The shaft of a servo motor carries 10.5 N m at peak, at 3,000 rpm rated; 5,000 are made a year. From the motor's flange face, rearward positive, it offers a plain 19 k6 end from −40 to 0 with an M6 centre hole, then carries a 20 mm seal lip at about 2.5, a 20 × 47 × 14 bearing from 7 to 21 that fixes it endways, rotor packs of 24 mm bore from 31 to 87, a 15 × 35 × 11 bearing from 105 to 116 and a 12 mm bore resolver rotor from 121 to 143, clamped by an M5 screw and washer. The packs have an inward tab 3.94 mm wide that reaches in to 11 mm radius, and they go on from the rear.

Torsion at the 19 mm end is only 7.8 MPa, so C45 is enough. The shaft is turned between centres, and the seats are ground on the same centres to keep them true.

A 28 mm collar from 21 to 31 separates front bearing and rotor and stops both. Forward of it the shaft steps down to 20 and 19; behind it to 24.04, 21, 15 and 12. Each piece therefore slides freely until it meets its own diameter. A groove ahead of the front bearing takes a circlip.

The rotor seat is 0.04 over the packs' bore, for a press fit. Its 4 mm keyway has its floor at 10.7 radius, above the 21 mm section behind, so it runs out there and the tabs enter freely.

The tail stops at 142.5, half a millimetre short of the resolver rotor, so the washer clamps the rotor. The seal's track is induction-hardened to 52 HRC.

CAD program (build123d, mm):

```python
"""Motor shaft. Its origin is the shoulder, which is flush with the flange face."""

import functools
import math
from build123d import *

EDGE = 0.5
SLIP = 0.02
K_FIT = 0.01
PITCH = {2.5: 0.45, 3: 0.5, 4: 0.7, 5: 0.8, 6: 1, 8: 1.25}
TAP_DRILL = {2.5: 2.05, 3: 2.5, 4: 3.3, 5: 4.2, 6: 5, 8: 6.8}
DRILL_POINT = 140
B6007, B61910, B61905, B6204, B6202 = (35, 62, 14), (50, 72, 12), (25, 42, 9), (20, 47, 14), (15, 35, 11)  # bore, outside, width; sealed, greased for life, clearance C3
SHAFT_CLIPS = {35: (33, 1.5, 5.6, 3.9, 2.5, 5), 20: (19, 1.2, 4, 2.6, 2, 3.6), 16: (15.2, 1, 3.7, 2.2, 1.7, 3.3)}  # DIN 471: groove, thickness, lug, back, hole, gap
JOURNAL = {bearing: bearing[0] + K_FIT for bearing in (B6007, B61910, B6204, B6202)}  # k5; every outer ring slides in its seat
JOURNAL[B61905] = B61905[0]  # js5; this bearing isn't on the motor shaft
CLIP_PLAY = 0.1
PILOT_L = 6
FRONT_L = 30
STACK_L = 58
REAR_L = 30
FRONT_BEARING_AT = 7
REAR_BEARING_AT = 17
ROTOR_L = 56
ROTOR_BORE = 24
ROTOR_GRIP = 0.04
KEY_W = 4
KEY_FLOOR = 10.7
SHAFT_D, SHAFT_L, SHAFT_THREAD, SHAFT_THREAD_DEPTH, SHAFT_CENTRE_D = 19 + K_FIT, 40, 6, 16, 9  # k6, DIN 332 DS M6
SHAFT_COLLAR_D, SHAFT_REAR_D, TAIL_D, TAIL_THREAD, TAIL_DEPTH, TAIL_CENTRE_D = 28, 21, 12, 5, 10.5, 7
TAIL_SEAT_D = TAIL_D - SLIP
RESOLVER_L = 24
RESOLVER_SEAT = 4
RESOLVER_ROTOR_L = 22
X_REAR = FRONT_L + STACK_L
X_ROTOR = FRONT_L + (STACK_L - ROTOR_L) / 2
X_HOUSING = X_REAR + REAR_L
X_RESOLVER = X_HOUSING + PILOT_L - RESOLVER_SEAT
X_RESOLVER_ROTOR = X_RESOLVER + (RESOLVER_L - RESOLVER_ROTOR_L) / 2
X_TAIL = X_RESOLVER_ROTOR + RESOLVER_ROTOR_L - 0.5
HANGING = (Align.CENTER, Align.CENTER, Align.MAX)


def tan(degrees):
    return math.tan(math.radians(degrees))


def chamfered(profile):
    """(diameter, z) points; a third number chamfers that corner."""
    points = []
    for k, (d, z, *size) in enumerate(profile):
        if not size:
            points.append((d, z))
            continue
        for other in (profile[k - 1], profile[(k + 1) % len(profile)]):
            share = size[0] / math.hypot((other[0] - d) / 2, other[1] - z)
            points.append((d + (other[0] - d) * share, z + (other[1] - z) * share))
    return points


def half_section(profile):
    """The sketch that a turned shape is revolved from."""
    with BuildSketch(Plane.XZ) as section:
        with BuildLine():
            Polyline(*[(d / 2, z) for d, z in chamfered(profile)], close=True)
        make_face()
    return section.sketch


def groove(d, floor_d, z, width):
    return half_section([(d, z), (floor_d, z), (floor_d, z + width), (d, z + width)])


def drill_depth(thread, depth):
    return depth + 2 * PITCH[thread]


@functools.cache
def blind_hole(d, depth, thread=0, thread_depth=0):
    """Runs from z = 0 down, and ends in the drill's point."""
    mouth = [(thread, 0), (thread, -thread_depth), (d, -thread_depth)] if thread else [(d, 0)]
    with BuildPart() as hole:
        revolve(half_section([(0, 0), *mouth, (d, -depth), (0, -depth - d / 2 / tan(DRILL_POINT / 2))]), Axis.Z)
    return hole.part


def tapped(thread, depth):
    return blind_hole(TAP_DRILL[thread], drill_depth(thread, depth), thread, depth)


def from_front(points, z=0):
    return [Location((x, y, z), (180, 0, 0)) for x, y in points]


def centre_cone(d, thread):
    """60 degree centre in a shaft's end."""
    with BuildPart() as cone:
        Cone(thread / 2, d / 2, (d - thread) / 2 / tan(30), align=HANGING)
    return cone.part


ROTOR_SEAT_D = ROTOR_BORE + ROTOR_GRIP
X_COLLAR, X_REAR_BEARING = FRONT_BEARING_AT + B6204[2], X_REAR + REAR_BEARING_AT
SHAFT_FRONT = [(0, -SHAFT_L), (SHAFT_D, -SHAFT_L, 1), (SHAFT_D, 0), (JOURNAL[B6204], 1), (JOURNAL[B6204], X_COLLAR), (SHAFT_COLLAR_D, X_COLLAR, 0.3)]
SHAFT_REAR = [(SHAFT_COLLAR_D, X_ROTOR, 0.3), (ROTOR_SEAT_D, X_ROTOR), (ROTOR_SEAT_D, X_REAR), (ROTOR_SEAT_D - 1, X_REAR + 2), (SHAFT_REAR_D, X_REAR + 2), (SHAFT_REAR_D, X_REAR_BEARING, 0.3), (JOURNAL[B6202], X_REAR_BEARING),
              (JOURNAL[B6202], X_RESOLVER_ROTOR, 0.3), (TAIL_SEAT_D, X_RESOLVER_ROTOR), (TAIL_SEAT_D, X_TAIL, EDGE), (0, X_TAIL)]
SHAFT_GROOVE = (JOURNAL[B6204], SHAFT_CLIPS[20][0], FRONT_BEARING_AT - SHAFT_CLIPS[20][1] - CLIP_PLAY, SHAFT_CLIPS[20][1] + CLIP_PLAY)
KEYWAY = (X_ROTOR - EDGE, X_REAR + KEY_W + 1)  # centres of its ends; it runs out behind the seat

with BuildPart() as shaft:
    revolve(half_section(SHAFT_FRONT + SHAFT_REAR), Axis.Z)
    revolve(groove(*SHAFT_GROOVE), Axis.Z, mode=Mode.SUBTRACT)
    with BuildSketch(Plane.XZ.offset(-KEY_FLOOR)):
        SlotCenterPoint((0, sum(KEYWAY) / 2), (0, KEYWAY[0]), KEY_W)
    extrude(amount=-SHAFT_COLLAR_D, mode=Mode.SUBTRACT)
    with Locations(*from_front([(0, 0)], -SHAFT_L)):
        add(tapped(SHAFT_THREAD, SHAFT_THREAD_DEPTH), mode=Mode.SUBTRACT)
        add(centre_cone(SHAFT_CENTRE_D, SHAFT_THREAD), mode=Mode.SUBTRACT)
    with Locations((0, 0, X_TAIL)):
        add(tapped(TAIL_THREAD, TAIL_DEPTH), mode=Mode.SUBTRACT)
        add(centre_cone(TAIL_CENTRE_D, TAIL_THREAD), mode=Mode.SUBTRACT)

result = shaft.part
```
